- Pull rod in a robot finger, from a slider in the palm up to a universal joint that bends the finger's middle joint.
- Datum: the upper pin's axis. The lower ball joint's centre lies 21.83 mm below it.
- Above: a fork with a 2.0 mm slot, whose floor is 2.05 mm above the pin. Its tips are 4 mm wide and end 2.1 mm below the pin. The 2 mm pin turns in the fork; the rod swings in the slot up to 35° each way.
- Below: a bought rod end with an M2 female thread, its face 9 mm above the ball's centre. It must be turned until its eye lies right, then locked by a thin M2 nut (ISO 4035), 1.2 mm thick at most.
- Pull: 168 N in a straight finger, 270 N with the knuckle bent to 90°; it also pushes.
- 100 a year, for dry indoor use.

Everything here is round except the eye, so I turn the rod from stainless 303 and mill two flats. They leave an eye 1.9 mm thick, with 0.05 mm of play on each side in the slot. The pin is pressed into the eye, in a 1.98 mm hole, so it turns only in the fork.

The eye is 3.6 mm wide. Square corners would reach 2.55 mm from the pin and strike the slot's floor at 2.05. With a 1 mm bevel they reach 1.97 and swing free.

At the other end the M2 thread enters the rod end by 3.5 mm. The locknut has 1.5 mm between rod end and relief, so at least 0.3 mm stays free. The rod end's eye lies right every half turn, which takes 0.2 mm at the 0.4 mm pitch, so it can always be set.

The 1.5 mm relief is the weakest section: 270 N / 1.77 mm² = 153 MPa, against 350 at yield. The eye, whose edges are rounded by the turning, sees 98 MPa.

The part in CadQuery (millimetres):

```python
"""Third rod."""

import math
import cadquery as cq

PIN = 2
TIGHT = -0.02
PIN_TIGHT = PIN + TIGHT
ROD_HEAD = (-11, 12)
THIRD_FOOT = (0.6, -5.8)
ROD_END_L = 9
ROD_THREAD = 2
STUD_END, RELIEF_D, RELIEF_W, JAM_NUT = 3.5, 1.5, 0.9, 1  # the rod end is turned until its eye lies right, and is locked by a thin nut, drawn 1 mm thick
LONG_END = STUD_END + JAM_NUT + RELIEF_W
THIRD_END = LONG_END + 0.5
SHEET = 1.9
CRANK_ROD = (15, 7.5)
CROSS_L = 3.7
THIRD_L = math.dist(THIRD_FOOT, (ROD_HEAD[0] + CRANK_ROD[0], ROD_HEAD[1] + CRANK_ROD[1])) - CROSS_L
THIRD_EYE, THIRD_BEVEL, THIRD_FLATS, THIRD_NECK = 1.8, 1, 3.1, 3


def spun(*points):
    """A turned shape about Z, from (radius, z) points."""
    return cq.Workplane("XZ").polyline(points).close().revolve(360, (0, 0, 0), (0, 1, 0))


def threaded_end(z, way, length):
    """(radius, z) of an M2 end with its relief, from the shoulder at z to the axis."""
    r = ROD_THREAD / 2
    return [(RELIEF_D / 2, z), (RELIEF_D / 2, z + way * RELIEF_W), (r, z + way * RELIEF_W), (r, z + way * (length - 0.3)), (r - 0.3, z + way * length), (0, z + way * length)]


def make_third_rod():
    r, shoulder = THIRD_EYE, ROD_END_L - THIRD_L + THIRD_END - STUD_END
    rod = spun((0, r), (r - THIRD_BEVEL, r), (r, r - THIRD_BEVEL), (r, -THIRD_FLATS), (THIRD_NECK / 2, -THIRD_FLATS - r), (THIRD_NECK / 2, shoulder), *threaded_end(shoulder, -1, THIRD_END))
    flat = (
        cq.Workplane("XY")
        .box(2 * r, r, THIRD_FLATS + r, centered=(True, False, False))
        .translate((0, SHEET / 2, -THIRD_FLATS))
    )
    pin_hole = cq.Workplane("XZ").circle(PIN_TIGHT / 2).extrude(r, both=True)
    return rod.cut(flat).cut(flat.mirror("XZ")).cut(pin_hole)


result = make_third_rod()
```
